An M5 clamp screw presses a copper strap onto a busbar with 2,000 N, and its turning tip, 3.8 mm across, would dig into the copper. This part goes between them and has to stay on the strap while the switch is assembled and hung. The strap is 3 mm thick and has a 4 mm hole on the screw's axis; its far face must lie flat on the bar. The strap's edge is 6.5 mm from that axis. A steel clamp arm moves above the strap and leaves 3 mm over it on the thickest bar, of which at least 1 mm must remain free for hanging the switch. Three are used in each switch, 180,000 a year, in indoor air that may be damp.

Spreading the force is the first task. A 9 mm head on a 4 mm hole bears on 51 mm², so 2,000 N presses the copper with 39 MPa; the bare screw tip on solid copper would give about 176 MPa. The head's edge stays 2 mm inside the strap's edge. At 1.5 mm thick it leaves 1.5 mm free under the clamp arm.

A shank holds it in place. It measures 4.08 mm over its knurl and is pressed into the 4 mm hole. It is 2.5 mm long in a 3 mm strap, so it ends 0.5 mm short of the bar and cannot hold the joint open.

A plain head on a shank is a natural cold-headed part. The head takes about 7.3 mm of 4.08 mm wire, 1.8 diameters, so one blow forms it. I use 23MnB4 bolt steel, zinc plated against damp.

CAD program (OpenSCAD, mm):

```openscad
// Thrust pad. Takes the tip of a clamp screw and spreads its force over the copper; the shank is knurled

$fn = 96;

THRUST_D = 9;
THRUST_T = 1.5;
THRUST_SHANK = 4.08;
THRUST_L = 2.5;

union() {
    cylinder(d = THRUST_D, h = THRUST_T);

    // the shank runs on into the pad
    translate([0, 0, -THRUST_L])
        cylinder(d = THRUST_SHANK, h = THRUST_L + THRUST_T / 2);
}
```
